This is the hinge pin between a robot's fixed plastic bearing block and the steel cheek of its wheel rocker, which swings about 12 degrees in all. Measured along the axis from the block's inner face, the block fills 0 to 24 mm and the cheek 24.5 to 28.5 mm, both with 8 mm bores. It carries 316 N across the gap, must stay in place through years of vibration yet come out for service with hand tools, and gets damp when floors are mopped; yearly need is 120.

I turn the pin from 303 stainless, which machines easily and doesn't need plating that would wear off in the bore. At 7.94 mm it has 0.06 mm of play in the 8 mm bores. Even with the full lever from the cheek's middle to the block's middle, 316 x 14.5 mm gives 93 MPa, well below yield.

A threaded end could work loose as the joint swings. Instead, a groove near each end takes a 6 mm snap clip that a screwdriver removes. The grooves are 0.75 wide and 6 mm at the bottom. Between them are 29.1 mm: the 28.5 of block, gap and cheek, and 0.6 of end play so that the clips don't pinch the joint. Beyond each groove 2.5 mm of full diameter backs the clip. The ends have 0.5 mm chamfers to start them in the bores.

The model, in build123d:

```python
"""Pivot pin, along z. The origin is its middle, 14.25 mm from the block's inner face."""

from build123d import *

PIVOT_D = 8
ROCKER_T = 4
BLOCK_W = 24
BLOCK_PLAY = 0.5
PIN_GROOVE, PIN_GROOVE_W, PIN_END = 6, 0.75, 3  # DIN 6799, 6
EDGE = 0.5
PIN_D, PIN_GRIP = PIVOT_D - 0.06, BLOCK_W + BLOCK_PLAY + ROCKER_T + 0.6
PIN_L = PIN_GRIP + 2 * (PIN_GROOVE_W + PIN_END)

with BuildPart() as pin:
    Cylinder(PIN_D / 2, PIN_L)
    chamfer(pin.edges().filter_by(GeomType.CIRCLE), EDGE)
    with BuildSketch(Plane.XY.offset(PIN_GRIP / 2), Plane.XY.offset(-PIN_GRIP / 2 - PIN_GROOVE_W)):
        Circle(PIVOT_D)
        Circle(PIN_GROOVE / 2, mode=Mode.SUBTRACT)
    extrude(amount=PIN_GROOVE_W, mode=Mode.SUBTRACT)

result = pin.part
```
